- Job: carry one 200 ± 0.2 mm wafer, 0.725 mm thick, under heating lamps, spread heat into it and turn it at 35 rpm.
- Datum: the axis of rotation, with 0° at the first leg.
- Legs below: three upright quartz tips, 3 mm round, at radius 115.5 ± 1 mm and 0°, 120° and 240°. They alone carry (1.3 N each), centre and drive the disk.
- Lift pins: 3.5 mm shanks with 90° heads of 5.5 mm, hanging at radius 90 mm and 60°, 180° and 300°, clear of the wafer.
- Fixed ring around it: 253 mm bore, cold gap 1 to 2 mm.
- Wafers arrive within 0.25 mm of centre. Touch only the outer 3 mm of their backs.
- A pyrometer reads the underside, which should keep a steady emissivity.
- Hydrogen, silane and hydrogen chloride, 20 to 1,200 °C; no metal.
- Mass up to 400 g; 600 a year.

Heat, corrosive gas and the mass limit point to graphite, turned on both faces and then milled, with 0.1 mm of silicon carbide all over. Openings are cut 0.2 mm oversize for that coat.

- **Body:** 250 × 4 mm. Coated, it leaves 1.4 mm to the ring.
- **Slots:** three, blind and radial, 9 × 3.5 × 2 mm. The tips slide as the graphite outgrows the quartz, while the flanks centre and drive the disk.
- **Pocket:** 201.7 mm across and 0.6 mm deep at the wall. Coated, it gives the largest wafer 0.65 mm a side, enough for 0.25 mm of placing error and 0.2 mm of play on the legs.
- **Ledge and dish:** the ledge falls inward at 1.5° and the dish reaches 0.8 mm deep, so only the wafer's edge touches.
- **Pin holes:** 4 mm, with 90° cones that sink the heads below the dish.
- **Back:** 156 V grooves, 0.3 mm deep, trap light and steady the emissivity. Flat lands between them spare the coat from knife edges.

The model, in build123d:

```python
"""Susceptor, drawn upside down: the rim of the wafer side lies at Z = 0, the back with its slots and grooves at Z = 4.

Z is the axis of rotation; the first leg's slot lies on +X.
"""

from math import radians, tan
from build123d import *

DISK_D = 250
THICK = 4
EDGE_CHAMFER = 0.5  # on both faces
COAT_UM = 100  # silicon carbide on all faces
MOUTH_ANGLE = 60  # chamfers at the mouths of slots and pin holes, where a sharp edge would chip its coat
FIELD_D = 203  # outermost groove
GROOVE_PITCH = 0.65
GROOVES = 156  # on to the centre
GROOVE_ANGLE = 60
GROOVE_DEPTH = 0.3
GROOVE_W = 2 * GROOVE_DEPTH * tan(radians(GROOVE_ANGLE / 2))
SPOKES = 3
SLOT_CIRCLE = 231
SLOT_L = 9
SLOT_W = 3.5
SLOT_DEPTH = 2  # blind
SLOT_FILLET = 0.2  # round the floor
SLOT_CHAMFER = 0.3  # deep; leads the tips in
PIN_CIRCLE = 180
PIN_START = 180 / SPOKES
PIN_HOLE_D = 4
PIN_CHAMFER = GROOVE_DEPTH + 0.1  # deep; the grooves run out in it, clear of the pin
SEAT_ANGLE = 90  # cone for the pin's head, on the wafer side
SEAT_DEPTH = 1.6  # from the rim to the cone's foot: once coated, the head lies 0.1 below the dish
SEAT_D = PIN_HOLE_D + 2 * SEAT_DEPTH * tan(radians(SEAT_ANGLE / 2))  # the cone, carried on to the plane of the rim
POCKET_D = 201.5 + 2 * COAT_UM / 1000  # 1.5 over the wafer once coated
POCKET_DEPTH = 0.6
LIP_FILLET = 0.1  # small, so that the nose of the wafer's edge meets the upright wall
POCKET_FILLET = 0.2  # at the foot of the wall
LEDGE_D = 195  # inner edge of the ledge that carries the wafer
LEDGE_SLOPE = 1.5  # falls inward, so that only the wafer's edge touches
DISH_DEPTH = 0.8  # at the centre
LEDGE_DEPTH = POCKET_DEPTH + (POCKET_D - LEDGE_D) / 2 * tan(radians(LEDGE_SLOPE))

with BuildPart() as disk:
    with BuildSketch(Plane.XZ) as section:
        Rectangle(DISK_D / 2, THICK, align=Align.MIN)
        chamfer(section.vertices().group_by(Axis.X)[-1], EDGE_CHAMFER)

        # Wafer pocket: wall, ledge and dish
        with BuildLine():
            Polyline((0, DISH_DEPTH), (0, 0), (POCKET_D / 2, 0), (POCKET_D / 2, POCKET_DEPTH), (LEDGE_D / 2, LEDGE_DEPTH))
            Bezier((0, DISH_DEPTH), (LEDGE_D / 4, DISH_DEPTH), (LEDGE_D / 2, LEDGE_DEPTH))  # a flat parabola
        make_face(mode=Mode.SUBTRACT)
        fillet(section.vertices().sort_by_distance((POCKET_D / 2, 0))[0], LIP_FILLET)
        fillet(section.vertices().sort_by_distance((POCKET_D / 2, POCKET_DEPTH))[0], POCKET_FILLET)

        # Grooves
        with Locations([(FIELD_D / 2 - k * GROOVE_PITCH, THICK) for k in range(GROOVES)]):
            Polygon((-GROOVE_W / 2, 0), (0, -GROOVE_DEPTH), (GROOVE_W / 2, 0), align=None, mode=Mode.SUBTRACT)
    revolve(axis=Axis.Z)

    # Support slots
    with BuildSketch(Plane.XY.offset(THICK)):
        with PolarLocations(SLOT_CIRCLE / 2, SPOKES):
            SlotOverall(SLOT_L, SLOT_W)
    extrude(amount=-SLOT_DEPTH, mode=Mode.SUBTRACT)
    fillet(disk.edges(Select.LAST).group_by(Axis.Z)[0], SLOT_FILLET)
    with BuildSketch(Plane.XY.offset(THICK - SLOT_CHAMFER)):
        with PolarLocations(SLOT_CIRCLE / 2, SPOKES):
            SlotOverall(SLOT_L, SLOT_W)
    extrude(amount=SLOT_CHAMFER, taper=-MOUTH_ANGLE / 2, mode=Mode.SUBTRACT)

    # Lift pin holes: a seat on the wafer side, a chamfer on the back
    mouth_r = PIN_HOLE_D / 2 + PIN_CHAMFER * tan(radians(MOUTH_ANGLE / 2))
    with PolarLocations(PIN_CIRCLE / 2, SPOKES, PIN_START):
        with Locations(Rot(180, 0, 0)):
            CounterSinkHole(PIN_HOLE_D / 2, SEAT_D / 2, counter_sink_angle=SEAT_ANGLE)
        with Locations((0, 0, THICK)):
            CounterSinkHole(PIN_HOLE_D / 2, mouth_r, counter_sink_angle=MOUTH_ANGLE)

result = disk.part
```
